- Takes the heat of a small motor drive board to the steel brake in front of it, inside a sealed robot wrist.
- z = 0 at the brake's rear face, positive toward the board; x, y and angles as seen from the brake.
- Brake: Ø62 for its last 2 mm, then Ø64. Four M3 screws on Ø57 at 45° come through it from the rear, and may be made longer.
- Encoder reader: Ø32, at z = 4.5 to 6.5, on three 6 mm wide arms whose feet stand on the brake at radius 26, at 0°, 120° and 240°.
- Motor leads pass at 60°, out to an 8 mm notch in the board's rim.
- Board: Ø60, underside at z = 12.5, 4.7 W. It is hot at (-16.5, 11.5), (0, 20) and (17.5, 10.5); solder pins stand elsewhere.
- Insulating pads, 5 W/mK, 1.5 mm thick, are to be held at 1.2 mm.
- 300 a year.

The heat starts at three small spots and has to reach a flat steel face, past an encoder that stands in the way. A 6061-T6 ring does it, 5.5 mm thick, with a Ø33 bore round the reader.

Three lands of 8 x 6 mm rise 5.8 mm from the ring to z = 11.3, which leaves the pads their 1.2 mm. Together they have 138 mm², so the pads cost 4.7 × 0.0012 / (5 × 0.000138) = 8 K. The lands are no larger, to stay clear of the solder pins.

Three 7 mm slots run out from the bore for the reader's arms, with 0.5 mm on each side, and an 8 mm slot passes the leads. A skirt, 1.5 mm high, fits round the brake's Ø62 end with 0.2 mm of play and centres the plate.

It is turned from bar with a raised rib, and the lands are what is left of the rib after milling. The brake's four screws go through Ø3.4 holes and clamp it, so it needs none of its own.

The part in CadQuery (millimetres):

```python
"""Heat plate 17. Here the brake's rear face is at z = -83.5, and the board lies toward -Z."""

import math
import cadquery as cq

CLEARANCE = {2.5: 2.9, 3: 3.4, 4: 4.5, 5: 5.5, 6: 6.6}
SPIGOT = 2.5
WAVE_WASHER = 0.5
MOTOR_SCREWS, MOTOR_SCREW_START = 4, 45
LEAD_ANGLE = 60
STANDOFFS = 3
STANDOFF_HEIGHT = 6
ENCODER_DISC, ENCODER_GAP, READER_THICK = 3.5, 0.5, 2
HEAT_PLATE_THICK, READER_PLAY, LAND_CORNER = 5.5, 1, 1.5  # the play is across the encoder's reader and its arms
BRAKE_STEP = 1
SKIRT_HEIGHT = 1.5
SKIRT_PLAY = 0.2
LEAD_SLOT_INSET = 4  # from the board's rim to the centre of the slot's end
THERMAL_PAD_GAP = 1.2

# The board, a ring-shaped servo drive
board_d, board_circle, board_screw, board_notch = 60, 52, 2.5, 8

# Size 17 of joint module. Z is its axis, 0 at the seam, and the output looks toward +Z.
gear_ring = 18
screw = 3
seam_seal = 6
wall = 5  # motor housing flange
housing_d = 64
stator_d = 50
stator_length = 26
bearing_width = 4
nose_d = 18
brake_length = 14
motor_screw = 3
land = (8, 6)  # length and width of the heat plate's lands, and of their pads
lands = ((-16.5, 11.5, 55), (0, 20, 0), (17.5, 10.5, -59))  # x, y and turn of each: as near under a half bridge as encoder and plug pins allow

gear_front = -(seam_seal + screw + 2)
gear_back = gear_front - gear_ring
seat = gear_back - wall
stator_front = seat - 2
housing_end = stator_front - stator_length - SPIGOT - 1
rear_bearing = housing_end + SPIGOT - bearing_width
plate_back = rear_bearing - WAVE_WASHER - 2
brake_back = plate_back - brake_length
shaft_end = brake_back - ENCODER_GAP - ENCODER_DISC
reader_back = shaft_end - ENCODER_GAP - READER_THICK
board_face = reader_back - STANDOFF_HEIGHT
motor_circle = (housing_d + stator_d) / 2
brake_pilot = housing_d - 2 * BRAKE_STEP
heat_plate_back = brake_back - HEAT_PLATE_THICK
reader_d = nose_d + 14
reader_foot = 2 * board_screw + 1
land_face = board_face + THERMAL_PAD_GAP


def polar(r, angle):
    return r * math.cos(math.radians(angle)), r * math.sin(math.radians(angle))


def bolt_circle(d, count, start):
    return [polar(d / 2, start + k * 360 / count) for k in range(count)]


def heat_plate_slots():
    """End and width of the slots that run out from the bore: one for each arm of the reader, and one for the leads."""
    arms = [(end, reader_foot + READER_PLAY) for end in bolt_circle(board_circle, STANDOFFS, 0)]
    return [*arms, (polar(board_d / 2 - LEAD_SLOT_INSET, LEAD_ANGLE), board_notch)]


def heat_plate_body(size=0.3):
    """The turned ring, with its chamfers."""
    bore, skirt, rim = (reader_d + READER_PLAY) / 2, (brake_pilot + SKIRT_PLAY) / 2, housing_d / 2
    end = brake_back + SKIRT_HEIGHT
    return (
        cq.Workplane("XZ")
        .polyline([
            (bore, brake_back - size), (bore + size, brake_back),
            (skirt, brake_back),
            (skirt, end - size), (skirt + size, end),
            (rim, end),
            (rim, heat_plate_back + size), (rim - size, heat_plate_back),
            (bore, heat_plate_back),
        ])
        .close()
        .revolve(360, (0, 0, 0), (0, 1, 0))
    )


plate = heat_plate_body()

land_block = (
    cq.Workplane("XY")
    .box(*land, heat_plate_back - land_face, centered=(True, True, False))
    .edges("|Z")
    .fillet(LAND_CORNER)
)
for x, y, turn in lands:
    plate = plate.union(land_block.rotate((0, 0, 0), (0, 0, 1), turn).translate((x, y, land_face)))

depth = HEAT_PLATE_THICK + SKIRT_HEIGHT
plate = plate.cut(
    cq.Workplane("XY", origin=(0, 0, heat_plate_back))
    .pushPoints(bolt_circle(motor_circle, MOTOR_SCREWS, MOTOR_SCREW_START))
    .circle(CLEARANCE[motor_screw] / 2)
    .extrude(depth)
)
for (x, y), width in heat_plate_slots():
    plate = plate.cut(
        cq.Workplane("XY", origin=(0, 0, heat_plate_back))
        .pushPoints([(x / 2, y / 2)])
        .slot2D(math.hypot(x, y) + width, width, math.degrees(math.atan2(y, x)))
        .extrude(depth)
    )

result = plate
```
